Tubes of 22 to 38 mm are pushed tail first into a rotating chuck, and this part is what they butt against, with up to 400 N; it also keeps metal dust out of the mechanism behind. It sits on the front face of a 95 mm jaw head that has a 38 mm recess, 2.5 mm deep, ahead of a 16 mm bore, and four M5 threads on radius 39 at 45 degrees to the fingers, and a moving part in that bore comes within 4 mm of the face. Four fingers, 18 mm wide with edges rounded to 2 mm, and 90 degrees apart, pass through its plane and swing in to 22 mm from the axis, and the whole nose must enter a 110 mm bore; 400 a year.

A tube of 38 mm needs a solid face of at least 19 mm radius, and the fingers come in to 22 mm. The notches for them therefore stop at 21 mm. They are 18.5 mm wide, which gives each finger 0.25 mm a side, and have 3.2 mm corners that a cutter can leave.

The part is a C45 disc, turned and then notched. It is 95 mm across like the jaw head, with a 1 mm chamfer at the front edge to help the nose into its bore. A spigot 37.96 mm across and 2 mm long centres it, ends 0.5 mm short of the recess's floor, and stays 2 mm clear of the part moving behind it.

The centre has no hole, so dust cannot fall straight into the bore. Open fingers stand 26 mm from the axis, which alone would leave a gap of 5 mm inside each, so a block of soft closed-cell nitrile sponge fills it. On the notch's floor a closing finger would crush the block from 5 mm to 1 mm. Over the rear 6 mm of the disc, and through the spigot, each notch is therefore cut back to 15 mm, and the block is glued in there against the front wall. It is 18.5 mm wide, 6 mm thick and 13 mm long, so it reaches out to 28 mm; open fingers press it to 11 mm, and closed ones to no less than 7 mm. The front wall is 4 mm thick and still reaches 21 mm: all 400 N on one notch's wall, at 19 mm, would bend it to about 32 MPa, which is little for C45. The spigot keeps four arcs between the notches, and they centre the plate.

Some dust still gets in beside the fingers and outside them. The plate alone does not keep the mechanism clean, so the grease packed in there must be cleaned out and renewed at each service, and worn sponge with it. The disc is 10 mm thick. Four countersunk M5 screws lie flush between the notches, where a tube cannot catch on them.

The part in build123d (millimetres):

```python
"""Stop plate."""

from math import cos, radians, sin
from build123d import *

CLEAR = {3: 3.4, 4: 4.5, 5: 5.5, 6: 6.6, 8: 9, 10: 11}
CSINK = {5: 11.3}
SPIGOT_PLAY = 0.04
LEAD = 0.5  # lead-in chamfer


def polar(r, angle):
    return r * cos(radians(angle)), r * sin(radians(angle))


def circle_of(count, r, first=0):
    return [polar(r, first + 360 * k / count) for k in range(count)]


def chamfered(corners, face):
    """(radius, z) points from (z, diameter) or (z, diameter, chamfer) corners; face is the way that the end faces run."""
    spots = [Vector(c[1] / 2, c[0]) for c in corners]
    spots = [spots[0] + Vector(face, 0), *spots, spots[-1] + Vector(face, 0)]
    points = []
    for before, here, after, corner in zip(spots, spots[1:], spots[2:], corners):
        points += [here + (near - here).normalized() * corner[2] for near in (before, after)] if len(corner) > 2 else [here]
    return [(p.X, p.Y) for p in points]


def outside(*corners):
    return chamfered(corners, -1)


NOSE_D = 95
HEAD_BORE = 38
JAWS = (0, 90, 180, 270)
MOUTH_W = 18.5
STOP_T = 10
STOP_SPIGOT = 2
STOP_NOTCH_R = 21
STOP_CORNER = 3.2
SPONGE_R, SPONGE_T = 15, 6  # seats behind the notches' floors, for glued sponge blocks 18.5 x 13 x 6 that keep dust out
STOP_OUT = outside((-STOP_SPIGOT, HEAD_BORE - SPIGOT_PLAY, LEAD), (0, HEAD_BORE - SPIGOT_PLAY), (0, NOSE_D, LEAD), (STOP_T, NOSE_D, 1))
STOP_HOLES = circle_of(4, 39, 45)
DOWN = (Align.CENTER, Align.CENTER, Align.MAX)


def half_section(out, bore=None):
    with BuildSketch(Plane.XZ) as section:
        Polygon(*out, *(bore or [(0, out[0][1]), (0, out[-1][1])])[::-1], align=None)
    return section.sketch


def rounded(corners, plane=Plane.XY):
    """A sketch through (x, y, corner radius)."""
    with BuildSketch(plane) as sketch:
        Polygon(*[c[:2] for c in corners], align=None)
        for x, y, r in corners:
            if r:
                fillet(sketch.vertices().sort_by_distance((x, y, 0))[0], r)
    return sketch.sketch


def drill(d, depth):
    Cylinder(d / 2, depth, align=DOWN, mode=Mode.SUBTRACT)


def countersunk(m, depth):
    Cone(0, CSINK[m] / 2, CSINK[m] / 2, align=DOWN, mode=Mode.SUBTRACT)
    drill(CLEAR[m], depth)


mouth = MOUTH_W / 2
with BuildPart() as plate:
    revolve(half_section(STOP_OUT), Axis.Z)
    for angle in JAWS:
        notch = [(STOP_NOTCH_R, -mouth, STOP_CORNER), (NOSE_D, -mouth, 0), (NOSE_D, mouth, 0), (STOP_NOTCH_R, mouth, STOP_CORNER)]
        extrude(rounded(notch, Plane.XY.rotated((0, 0, angle))), STOP_T, mode=Mode.SUBTRACT)
        seat = [(SPONGE_R, -mouth, STOP_CORNER), (NOSE_D, -mouth, 0), (NOSE_D, mouth, 0), (SPONGE_R, mouth, STOP_CORNER)]
        extrude(rounded(seat, Plane.XY.offset(-STOP_SPIGOT).rotated((0, 0, angle))), STOP_SPIGOT + SPONGE_T, mode=Mode.SUBTRACT)
    with Locations([(x, y, STOP_T) for x, y in STOP_HOLES]):
        countersunk(5, STOP_T)

result = plate.part
```
